Design the holder for a small distance sensor that hangs under a service robot and looks out sideways for feet and stairs. The sensor is 24 mm long, 20 mm high and 16 mm deep, weighs 8 g, and has two M3 threads in its back, 16 mm apart on a level line. Above it is the flat underside of a steel plate, with two M4 threads 16 mm apart, parallel to the robot's side. From the line through these threads, the middle of the sensor's back lies 14.9 mm outward and 29 mm down, and the sensor looks 8 degrees below level. Its distance outward needs 2 mm of adjustment each way. Nothing may hang more than 44 mm below the plate. A shoe may knock the holder's lowest edge with 50 N, and the floor is often wet. Yearly need: 800.

One bend does the job: a foot against the plate and a leg that carries the sensor. I cut it by laser from 2 mm S235 sheet, bend it with a 2 mm inside radius and zinc plate it against the wet.

The leg leans 8 degrees from square, so the bend itself sets the sensor's view and no wedge is needed. It is 30 mm wide, 3 mm more than the sensor on each side, and reaches 39 mm below the plate. Two 3.4 mm holes take the M3 screws.

The foot is 28 mm long. Its two slots, 8.5 x 4.5 mm, run in and out and give the 2 mm of adjustment each way.

A 50 N knock at the lowest edge gives 50 × 39 = 1,950 N mm at the slots. There 21 mm of width remains, with a section modulus of 14 mm³, so the stress is 139 MPa, below the steel's 235.

The part in FreeCAD (millimetres):

```python
"""Flank bracket, drawn upside down: z = 0 is the plate's underside, z points down and x outward. The line through the plate's threads lies at x = -19."""

import math
import FreeCAD as App
import Part
from FreeCAD import Vector

SHEET_T, BEND_R = 2, 2
BRACKET_W = 30
BRACKET_FOOT = 28
BRACKET_SCREWS = 16
BRACKET_SCREW_AT = 19
BRACKET_SLOT = (8.5, 4.5)
RANGE_SENSOR = (24, 20, 16)
FLANK_DROP = 29
FLANK_TILT = 8
FLANK_SCREWS = 16


def rise(run, degrees):
    return run * math.tan(math.radians(degrees))


def fillet_at(shape, point, radius):
    """Rounds the edge whose middle is at point."""
    edges = [e for e in shape.Edges if e.CenterOfMass.distanceToPoint(point) < 1e-3]
    return shape.makeFillet(radius, edges)


def slot(x, y, length, width, height):
    """A slot along x, centred on (x, y), standing on z = 0."""
    r = width / 2
    a = length / 2 - r
    p1, p2 = Vector(x - a, y - r, 0), Vector(x + a, y - r, 0)
    p3, p4 = Vector(x + a, y + r, 0), Vector(x - a, y + r, 0)
    outline = Part.Wire([
        Part.LineSegment(p1, p2).toShape(),
        Part.Arc(p2, Vector(x + a + r, y, 0), p3).toShape(),
        Part.LineSegment(p3, p4).toShape(),
        Part.Arc(p4, Vector(x - a - r, y, 0), p1).toShape(),
    ])
    return Part.Face(outline).extrude(Vector(0, 0, height))


def angle_bracket(width, height, lean, foot_pitch, upper):
    """Its foot lies on z = 0 and points to -x from the heel; upper is (diameter, height, places across)."""
    half, tilt = SHEET_T / 2, math.radians(lean)
    outward = Vector(math.cos(tilt), 0, math.sin(tilt))
    heel = Vector(0, 0, 0)
    inner_heel = Vector(-SHEET_T / math.cos(tilt) - rise(SHEET_T, lean), 0, SHEET_T)
    top = Vector(-half / math.cos(tilt) - rise(height, lean), 0, height)

    section = Part.makePolygon([
        Vector(-BRACKET_FOOT, 0, 0),
        heel,
        top + outward * half,
        top - outward * half,
        inner_heel,
        Vector(-BRACKET_FOOT, 0, SHEET_T),
        Vector(-BRACKET_FOOT, 0, 0),
    ])
    section.translate(Vector(0, -width / 2, 0))
    bracket = Part.Face(section).extrude(Vector(0, width, 0))
    bracket = fillet_at(bracket, heel, BEND_R + SHEET_T)
    bracket = fillet_at(bracket, inner_heel, BEND_R)

    for y in (-foot_pitch / 2, foot_pitch / 2):
        bracket = bracket.cut(slot(-BRACKET_SCREW_AT, y, *BRACKET_SLOT, SHEET_T))
    for y in upper[2]:
        start = Vector(-rise(upper[1], lean), y, upper[1])
        bracket = bracket.cut(Part.makeCylinder(upper[0] / 2, 2 * SHEET_T, start, outward * -1))
    return bracket


FLANK_BRACKET = (BRACKET_W, FLANK_DROP + RANGE_SENSOR[1] / 2, FLANK_TILT, BRACKET_SCREWS, (3.4, FLANK_DROP, [-FLANK_SCREWS / 2, FLANK_SCREWS / 2]))

result = angle_bracket(*FLANK_BRACKET)
Part.show(result)
```
